Eight equal spacers hang a drone's belly from its centre plate. Take the lower end of the spacer's axis as the datum. The belly plate, 4 mm thick, lies against that end, and the centre plate, 2 mm thick, lies against the other end 83 mm above.

An M3 × 10 button screw comes through each plate along the axis and needs its thread in the spacer. A battery guide stands 4.2 mm from the axis on one side, and cables run 5.5 mm away on the other.

In a hard landing 1,200 N goes up through the belly. Assume that only the four middle spacers carry it, in push or in pull. Rain and dust reach them. We build 100 drones a year, so 800 spacers.

Four posts sharing 1,200 N take 300 N each. An 8 mm round bar with an M3 thread in it has about 43 mm² left, so the stress is only 7 MPa. Strength does not set the diameter: 8 mm gives the plates a broad seat and keeps 0.2 mm off the battery guide.

Drawn 6061 bar already has the right diameter. It is sawn, and the lathe only faces, chamfers and taps the ends. Length is what matters, since all eight set the belly parallel to the centre plate: 83 mm, face to face.

The screws reach 6 mm in from the belly and 8 mm from the centre plate. Both ends get 9 mm of full thread, drilled 1.5 mm deeper for the tap, so the post fits either way up. A 0.3 mm chamfer takes the edge off each end.

The model, in FreeCAD:

```python
"""Post."""

import FreeCAD as App
import Part
from FreeCAD import Vector

ARM_Z = 398  # arm plane above the floor
PITCH = {2: 0.4, 2.5: 0.45, 3: 0.5, 4: 0.7}  # ISO coarse threads
PLATE_T, DECK = 2, 12  # centre plates lie DECK above and below the arm plane
BELLY_Z, BELLY_T = 297, 4
BELLY_TOP = BELLY_Z + BELLY_T
LOWER_Z = ARM_Z - DECK - PLATE_T
POST_D, POST_L, POST_THREAD = 8, LOWER_Z - BELLY_TOP, 9
UP = Vector(0, 0, 1)
DOWN = Vector(0, 0, -1)


def tapped(shape, start, way, size, depth):
    """Blind threads, drilled three pitches deeper."""
    shape = shape.cut(Part.makeCylinder(size / 2, depth, start, way))
    return shape.cut(Part.makeCylinder((size - PITCH[size]) / 2, depth + 3 * PITCH[size], start, way))


post = Part.makeCylinder(POST_D / 2, POST_L)
post = post.makeChamfer(0.3, [e for e in post.Edges if isinstance(e.Curve, Part.Circle)])
post = tapped(post, Vector(0, 0, 0), UP, 3, POST_THREAD)
post = tapped(post, Vector(0, 0, POST_L), DOWN, 3, POST_THREAD)

result = post
Part.show(result)
```
